This part carries the left rear mount of a motorcycle's engine guard, reaching back from a cross-running guard tube to an engine bolt.

Requirements, measured from the guard tube's axis:

- The guard tube is 25 mm across and runs straight sideways. The part is welded to it.
- It runs rearward, falling 5°, square to the guard tube.
- At 206 mm it meets a flat plate, 32 mm wide and 37 mm high, square to its own axis. The plate is welded on and closes it.
- The engine bolt's axis lies 225 mm back. With the motorcycle on its side, it loads the part with up to 500 N sideways.
- Both ends are sealed by welding, so hot air must escape and water must drain.
- Road salt and mud; 600 a year.

The load is a sideways push at the end of a long arm, so a round tube suits it. I take 25 x 2.5 mm S355. From the bolt to the guard tube's surface is about 212 mm, and 500 N there gives 106 Nm. On a section modulus of 906 mm³ that is 117 MPa, a third of yield.

The front end is notched with a 25 mm hole saw to sit on the guard tube. It stops 5 mm short of that tube's axis, which leaves blunt tips instead of feather edges. The rear end is sawn square for the plate.

A 3 mm hole in the underside, 12 mm from the rear end, lets hot air out during welding. That is the low end, so the same hole drains the tube afterwards. Sawing, notching and one drilled hole are all the work there is.

CAD program (CadQuery, mm):

```python
"""Stay. Notched on the left guard tube, and closed by the heel plate.

x runs rearward along the stay from the guard tube's axis, y is up and z runs along the guard tube.
"""

import cadquery as cq

tube_d, wall = 25, 2.5  # drawn tube with a smooth bore
tube_r = tube_d / 2
notch_back = 5  # a notched end stops short of the axis that it meets, so its tips are blunt
vent_d = 3
stay_length = 206
stay_drain = 12  # from its low end

blank = (
    cq.Workplane("YZ", origin=(notch_back, 0, 0))
    .circle(tube_r)
    .circle(tube_r - wall)
    .extrude(stay_length - notch_back)
)
notch = cq.Workplane("XY").circle(tube_r).extrude(tube_d, both=True)
vent = (
    cq.Workplane("XZ", origin=(stay_length - stay_drain, 0, 0))
    .circle(vent_d / 2)
    .extrude(tube_d)
)

result = blank.cut(notch).cut(vent)
```
